- The cutting unit of a robotic mower slides up and down on this when the owner changes the cutting height.
- Datum: floor of the lower hole, z up.
- Lower end: blind hole in a plastic housing, 7.74 mm across and 9.5 mm deep. It must hold without play.
- Upper end: blind socket in a plastic cover, 8.0 mm across, from z = 79 to 85.5. The cover is lowered over it.
- Two acetal bushes, closed to about 7.94 mm once pressed into their sleeve, travel between z = 10 and z = 76.
- The unit weighs 10 N, its middle 72 mm to one side. It is lifted 19 mm from the axis on that side. Knocks triple the load.
- Closed room, with some condensation.
- 20,000 a year.

One diameter has to press into 7.74, slide in 7.94 and enter 8.0 mm. At 7.8 mm the rod has 0.06 mm of interference below, 0.14 mm of play in the bushes and 0.2 mm in the cover. A plain rod does all three without a step.

It is 85 mm long and so stops 0.5 mm short of the socket's floor. The cover steadies it sideways but can't be held off its seal by it.

The knock gives 3 × 10 × (72 − 19) = 1,590 N mm, or 34 MPa in a 7.8 mm section. Strength is no issue; the rod needs a smooth surface that stays so. Stainless 304 needs no plating, which would change the fit.

Wire is cut and sized in a heading die, which also forms a slim lead-in at both ends, 0.3 mm deep over 0.8 mm. It guides the press fit and spares the bushes.

CAD program (CadQuery, mm):

```python
"""Guide rod. Stands in the tub and ends in the cover's socket; z = 0 is its foot"""

import cadquery as cq

ROD_D = 7.8
ROD_Z = (87, 172)


def dowel_profile(d, z0, z1):
    r, length = d / 2, z1 - z0
    return [(0, 0), (r - 0.3, 0), (r, 0.8), (r, length - 0.8), (r - 0.3, length), (0, length)]


def dowel(d, z0, z1):
    return (
        cq.Workplane("XZ")
        .polyline(dowel_profile(d, z0, z1))
        .close()
        .revolve(360, (0, 0, 0), (0, 1, 0))
    )


result = dowel(ROD_D, *ROD_Z)
```
